- Closes the rear half of a delivery robot's base, over battery and power board. A technician removes it to change the battery. 2,000 a year.
- Datum: floor midway between the drive wheels; y rearward, z up.
- Front shell: meets it at y 0, 442 mm wide, with a 3 mm wall rebated inside. The rear stands at y 245, the body above at z 246.
- Bottom plate: underside at z 35, edge 10 mm inside the skin.
- A steel plate with its outer face at y 230 has M3 threads at x ±45, z 190 and x ±80, z 64. It carries two 22 mm switches and a 22 mm socket at x 0 and ±34, z 156, and a jack at x −100, z 128.
- Dock contacts: M4 screws at x ±25, z 73 and 107; the lugs of their leads pass through the wall at x 0.
- A steel hatch covers the switches and the socket, on 2.9 mm tapping screws at x ±66, z 156.
- Rear casters: at x ±136, y 162, they swivel within a 119 mm circle at the height of the shell's foot.
- The leads of the contacts and lights leave with the shell. Their three plugs on the power board are pulled while it is held up to 260 mm back.
- A camera, 90 x 25 mm, looks out at z 215. Light strips lie at z 159 to 178, and their boards have 2.9 mm tapping screws at x ±108 and ±172, z 151.5.
- Hand pushes and bumps. One mould slide at most.

Because it encloses a lithium pack, the shell is flame-retardant ABS. It is moulded with a 3 mm wall.

It has to come straight off to the rear, so everything that holds it works in that direction. A lip slides under the bottom plate. Tongues 1.3 mm thick and 5 mm long enter the front shell's side walls and keep the seam flush. Four level screws at the bottom of 12 mm deep wells draw it onto the steel plate.

A pocket of 112 x 40 mm reaches in to the same plate. Its 29 mm holes clear the switches' bezels, so the switches stay on the chassis and keep their wires when the shell is off.

Wells, pocket and the seats for the light strips all open along the mould's pull. Only the level upper edge needs the slide. Six 4 mm slots on each side let warm air through, and small bosses carry the light boards.

CAD program (CadQuery, mm):

```python
"""Rear shell. Its lip slides under the bottom plate, its tongues enter the front shell, and four level screws hold it.

It is drawn half a turn about z from the brief's datum: x and y change sign, so its skin stands at y -245, and FRONT points to the robot's rear.
"""

from math import radians, tan
import cadquery as cq

WIDTH, DEPTH, CORNER = 440, 490, 80
HALF_D = DEPTH / 2
TANGENT = HALF_D - CORNER  # where the corners run into the sides
WALL, SEAM, EDGE_R, DRAFT, CORE_DRAFT = 3, 0.5, 2.5, 1, 0.6
SKIRT_Z, BAND_Z, BAND_LEAN = 32, 53, 16  # the band at the foot leans in by this angle
BASE_TOP = 221
BODY_Z = 246
BASE_HALF_W, BASE_DRAFT = 221, 0.6
LIP_INSET = 22
LIGHT_Z0, LIGHT_Z1, LIGHT_X, LIGHT_END = 159, 178, 87, -178
CREASE_Z, CREASE_ANGLE = 108, 40
LENS_SEAT = 2.5
LENS_T = 1.7
INSIDE_R, SHUT_OFF = WALL / 2, 3.5  # where two walls meet; the lean of edges along which the halves of a mould shut on each other
VENT_W, VENT_PITCH = 4, 9
BASE_VENT_X, BASE_VENT_Z, BASE_VENT_L, BASE_VENTS = 114, 88, 46, 6
BOSS_D = {2.9: 5.6, 4.2: 8, 4.8: 8.6}  # by screw
WELL_D = {3: 10, 4: 13}  # by screw, for its large washer
LAP_T = 1.3
LAP_L = 5
LAP_Z = (60, 235)
PLATE_T = 4
PLATE_Z = SKIRT_Z + WALL
PLATE_TOP = PLATE_Z + PLATE_T
DECK_Z = 199
DECK_TAB_Y = 228
DECK_TOP = DECK_Z + PLATE_T
CAMERA_W = 90
CAMERA_H = 25
PANEL_Z = 156
PANEL_W = 112
PANEL_H = 40
PANEL_PITCH = 34
BEZEL_HOLE = 29
SWITCH_PLATE_T = 2
LEG_X = 80
TAIL_DEPTH = HALF_D - DECK_TAB_Y - SWITCH_PLATE_T - WALL  # of the rear shell's pocket and wells, which bear on that plate
CONTACT_Z = 90
CONTACT_PITCH = 34
CONTACT_HOLES = 50
LUG_WINDOW = (26, 11)
JACK_X = 100
JACK_Z = 128
JACK_WELL_D = 16
LIGHT_HOLES = [(-32, -9), (32, -9)]
LED_ROW = 8
LIGHT_BOARD_X, LIGHT_BOARD_Y = 140, -222
FRONT = (0, -1, 0)
SIDES = (1, -1)
CLEAR = {3: 3.4, 4: 4.5, 5: 5.5, 6: 6.6, 2.9: 3.4, 4.2: 4.5, 4.8: 5.5}  # clearance holes
PILOT = {2.9: 2.3, 4.2: 3.4, 4.8: 3.8}  # cored holes for thread-forming screws
FAR = 1000


def level(z):
    return cq.Workplane("XY", origin=(0, 0, z))


def across(y, z=0):
    """Sketch plane with x to the right and z up; it faces the front."""
    return cq.Workplane("XZ", origin=(0, y, z))


def paired(points):
    """Each point and its mirror image on the left side."""
    return [(s * x, z) for s in SIDES for x, z in points]


def cones(points, y, d, length, draft=DRAFT):
    """Drafted bosses whose free ends lie at y; they widen toward the skin."""
    root = d / 2 + length * tan(radians(draft))
    solids = [cq.Solid.makeCone(d / 2, root, length, cq.Vector(x, y, z), cq.Vector(*FRONT)) for x, z in points]
    return cq.Workplane(obj=cq.Compound.makeCompound(solids))


def symmetric(half):
    return half + [(-x, y) for x, y in reversed(half)]


def rounded_plan(half, radius):
    """A symmetric plan with its two corners at the skin rounded."""
    points = symmetric(half)
    return cq.Sketch().polygon(points + points[:1]).vertices("<Y").fillet(radius)


SWITCH_PLATE_Y = -DECK_TAB_Y - SWITCH_PLATE_T
TAIL_SCREWS = paired([(45, 190), (LEG_X, 64)])
PANEL = [(k * PANEL_PITCH, PANEL_Z) for k in (1, 0, -1)]
JACK = [(JACK_X, JACK_Z)]
HATCH_SCREWS = paired([(PANEL_W / 2 + 10, PANEL_Z)])
CONTACTS = [(0, CONTACT_Z + s * CONTACT_PITCH / 2) for s in SIDES]
CONTACT_SCREWS = paired([(CONTACT_HOLES / 2, z) for _, z in CONTACTS])
LIGHT_SCREWS = [(s * LIGHT_BOARD_X + x, (LIGHT_Z0 + LIGHT_Z1) / 2 - LED_ROW + z) for s in SIDES for x, z in LIGHT_HOLES]


def base_plan(inset):
    wide = [(BASE_HALF_W - inset + y * tan(radians(BASE_DRAFT)), y) for y in (-HALF_D + inset, 30)]
    return rounded_plan(wide, CORNER - inset)


def base_body(inset):
    """The base as one solid, inset from its skin."""
    plan = base_plan(inset)
    band = level(BAND_Z).placeSketch(plan).extrude(-(BAND_Z - SKIRT_Z - inset), taper=BAND_LEAN)
    return (
        level(BAND_Z)
        .placeSketch(plan)
        .extrude(BODY_Z - SEAM - BAND_Z + (10 if inset else 0))
        .union(band)
        .cut(across(5 if inset else -SEAM / 2).rect(FAR, FAR).extrude(-100))
        .faces("<Z")
        .edges("not >Y")
        .fillet(INSIDE_R if inset else EDGE_R)
    )


def lip_opening():
    """The plan inside the shell's lip. The lip has no screws, and narrows toward its open end."""
    x = BASE_HALF_W - LIP_INSET - TANGENT * tan(radians(BASE_DRAFT))
    return rounded_plan([(x + (y + TANGENT) * tan(radians(SHUT_OFF)), y) for y in (LIP_INSET - HALF_D, 30)], CORNER - LIP_INSET)


def light_window(grow=0):
    """The prism of the right light strip, seen from the front."""
    slant = tan(radians(CREASE_ANGLE))
    z0, z1, x = LIGHT_Z0 - grow, LIGHT_Z1 + grow, LIGHT_X - grow * 2
    outline = (
        cq.Sketch()
        .polygon([(x, z0), (WIDTH, z0), (WIDTH, z1), (x + (z1 - z0) * slant, z1), (x, z0)])
        .vertices("not >X")
        .fillet(2 + grow / 2)
    )
    return across(LIGHT_END + grow).placeSketch(outline).extrude(CORNER)


def lens_body():
    """The part of that prism that lies ahead of the lens's seat."""
    return light_window().cut(level(CREASE_Z).placeSketch(base_plan(LENS_T)).extrude(BASE_TOP))


def base_shell():
    draft = CORE_DRAFT + BASE_DRAFT
    bosses = cones(LIGHT_SCREWS, LIGHT_BOARD_Y, 5.2, 25, draft).cut(
        cones(LIGHT_SCREWS, LIGHT_BOARD_Y, PILOT[2.9] + 0.2, 20, -draft)
    )
    room = base_body(WALL).cut(bosses)
    body = base_body(0).cut(room).cut(level(0).placeSketch(lip_opening()).extrude(PLATE_TOP))
    for tool in (lens_body(), light_window(-LENS_SEAT)):
        body = body.cut(tool).cut(tool.mirror("YZ"))
    return body


def laps():
    """The tongues that stand out from the shell's side walls."""
    x = BASE_HALF_W - WALL + LAP_T / 2 + 0.1
    return (
        cq.Workplane("ZX", origin=(0, -SEAM / 2, sum(LAP_Z) / 2))
        .pushPoints([(0, s * x) for s in SIDES])
        .rect(LAP_Z[1] - LAP_Z[0], LAP_T)
        .extrude(LAP_L, taper=2 * DRAFT)
    )


def service_pocket(grow=0):
    outline = cq.Sketch().rect(PANEL_W + 2 * grow, PANEL_H + 2 * grow).vertices().fillet(8 + grow)
    return (
        across(-HALF_D + TAIL_DEPTH + grow, PANEL_Z)
        .placeSketch(outline)
        .extrude(TAIL_DEPTH, taper=-2)
        .faces(">Y")
        .edges()
        .fillet(INSIDE_R + grow)
    )


def wells(points, grow=0, d=WELL_D[3]):
    """Counterbored wells that carry a screw head under the skin."""
    return cones(points, -HALF_D + TAIL_DEPTH + grow, d + 1.4 * grow, TAIL_DEPTH, draft=1.5)


def tail_recesses(grow=0):
    return [service_pocket(grow), wells(TAIL_SCREWS, grow), wells(JACK, grow, JACK_WELL_D)]


def roots(part, y):
    """The edges along which pockets and wells stand on the wall at y; screw bosses are left out."""
    faces = part.faces("|Y").filter(lambda f: abs(f.Center().y - y) < 0.01).vals()
    return [e for f in faces for ring in f.innerWires() if ring.Length() > 4 * WELL_D[3] for e in ring.Edges()]


shell = base_shell()
for solid in [*tail_recesses(WALL), laps()]:
    shell = shell.union(solid)
shell = shell.newObject(roots(shell, WALL - HALF_D)).fillet(INSIDE_R)
shell = shell.union(cones(HATCH_SCREWS, -HALF_D + 11, BOSS_D[2.9], 9, draft=2))
for recess in tail_recesses():
    shell = shell.cut(recess)

floor_holes = (
    across(SWITCH_PLATE_Y)
    .pushPoints(TAIL_SCREWS)
    .circle(CLEAR[3] / 2)
    .pushPoints(PANEL)
    .circle(BEZEL_HOLE / 2)
    .pushPoints(JACK)
    .circle((JACK_WELL_D - WALL) / 2)
    .extrude(WALL)
)
hatch_holes = across(-HALF_D + 11).pushPoints(HATCH_SCREWS).circle(PILOT[2.9] / 2).extrude(11)
vents = paired([(BASE_VENT_X, BASE_VENT_Z + (k - (BASE_VENTS - 1) / 2) * VENT_PITCH) for k in range(BASE_VENTS)])
wall_openings = (
    across(-HALF_D + WALL)
    .pushPoints(CONTACT_SCREWS)
    .circle(CLEAR[4] / 2)
    .pushPoints([(0, DECK_TOP + CAMERA_H / 2)])
    .slot2D(CAMERA_W - 6, CAMERA_H - 5)
    .pushPoints(vents)
    .slot2D(BASE_VENT_L, VENT_W)
    .pushPoints(CONTACTS)
    .slot2D(*LUG_WINDOW)
    .extrude(WALL)
)

result = shell.cut(floor_holes).cut(hatch_holes).cut(wall_openings)
```
